Sections of a carrying pole plug together, and a hand screw locks them. If someone forgets the screw, a spring latch must still keep them from parting. Design the latch lever.

Datum: its 4 mm pivot pin, x along the pole into the socket, y toward the pole.

- The pivot sits between lugs 10.4 mm apart.
- The socket's flat underside is at y = 8, from x = -14 onward. Ahead of it, the other section's collar comes down to y = 10.
- That section carries a 6 mm catch pin, pointing down, at x = -29 when home. Its tip is at y = -3. It arrives from -x.
- A 6.2 mm coil spring pushes down from the underside at x = 34.

It must snap in by itself, open by thumb and hold a 200 N pull. 200 a year, outdoors.

The hook's face stands at x = -32.4, 0.4 mm behind the catch pin, and overlaps its tip by 3 mm. That contact lies just below the pivot's level, so a pull turns the hook further shut.

A sloping nose lets the arriving pin push the hook down. Pressing the tail up opens it: the tail's end, 48 mm out, meets the socket after 5.5 mm, and by then the hook has dropped 3.7 mm and is clear. A heel at y = 8 rests on the underside when shut.

The profile is flat, so it is laser cut from 10 mm 6061-T6 plate, which fits the lugs with 0.4 mm to spare. The pivot is reamed to 4.1 mm and a 7 mm seat, 3 deep, is drilled for the spring. Behind the hook, the arm is 8 mm deep; 200 N stresses it to about 13 MPa.

The part in OpenSCAD (millimetres):

```openscad
// Latch. About its pin; y is up. It hooks behind the spigot's catch just under the level of that pin, so a pull draws it shut.

$fn = 96;
eps = 0.01;

COUPLER_H = 48;
CATCH = [6, 24];
CATCH_X = -15;
CATCH_DROP = 35;
LATCH_PIN = [14, -32];
LATCH_T = 10;
LATCH_TAIL = 48;
LATCH_BACK = 2.5;
LATCH_SPRING_X = 34;

mouth = -LATCH_PIN[0];
hook = CATCH_X - CATCH[0] / 2 - LATCH_PIN[0] - 0.4;
ledge = -CATCH_DROP - LATCH_PIN[1] - 0.3;
belly = -COUPLER_H / 2 - LATCH_PIN[1];
back = ledge - 8;

points = [
    [LATCH_TAIL, LATCH_BACK], [LATCH_TAIL, -6], [mouth, back], [hook - 12, back],
    [hook - 20, back - 5], [hook - 24, back - 1], [hook - 14, ledge - 2.5], [hook - 3, 0],
    [hook, 0], [hook, ledge], [mouth - 8, ledge], [mouth, belly], [mouth + 6, belly],
    [6, 6], [14, LATCH_BACK]
];

// The arc that rounds corner p between its neighbours a and b.
function arc(a, p, b, r) =
    let (
        u = (a - p) / norm(a - p),
        v = (b - p) / norm(b - p),
        half = acos(u * v) / 2,
        centre = p + (u + v) / norm(u + v) * r / sin(half),
        start = p + u * r / tan(half) - centre,
        from = atan2(start[1], start[0]),
        sweep = sign(cross(p - a, b - p)) * (180 - 2 * half),
        steps = ceil(abs(sweep) * $fn / 360)
    )
    [for (i = [0:steps]) centre + r * [cos(from + sweep * i / steps), sin(from + sweep * i / steps)]];

// A flat face through points; its corners from first to last are rounded.
module outline(points, radius, first, last) {
    n = len(points);
    polygon([
        for (i = [0:n - 1])
            each (i >= first && i <= last
                ? arc(points[(i + n - 1) % n], points[i], points[(i + 1) % n], radius)
                : [points[i]])
    ]);
}

difference() {
    linear_extrude(LATCH_T, center = true)
        outline(points, 2, 1, 6);

    // pin
    cylinder(d = 4.1, h = 2 * LATCH_T, center = true);

    // spring pocket
    translate([LATCH_SPRING_X, LATCH_BACK - 3, 0])
        rotate([-90, 0, 0])
            cylinder(d = 7, h = 3 + eps);
}
```
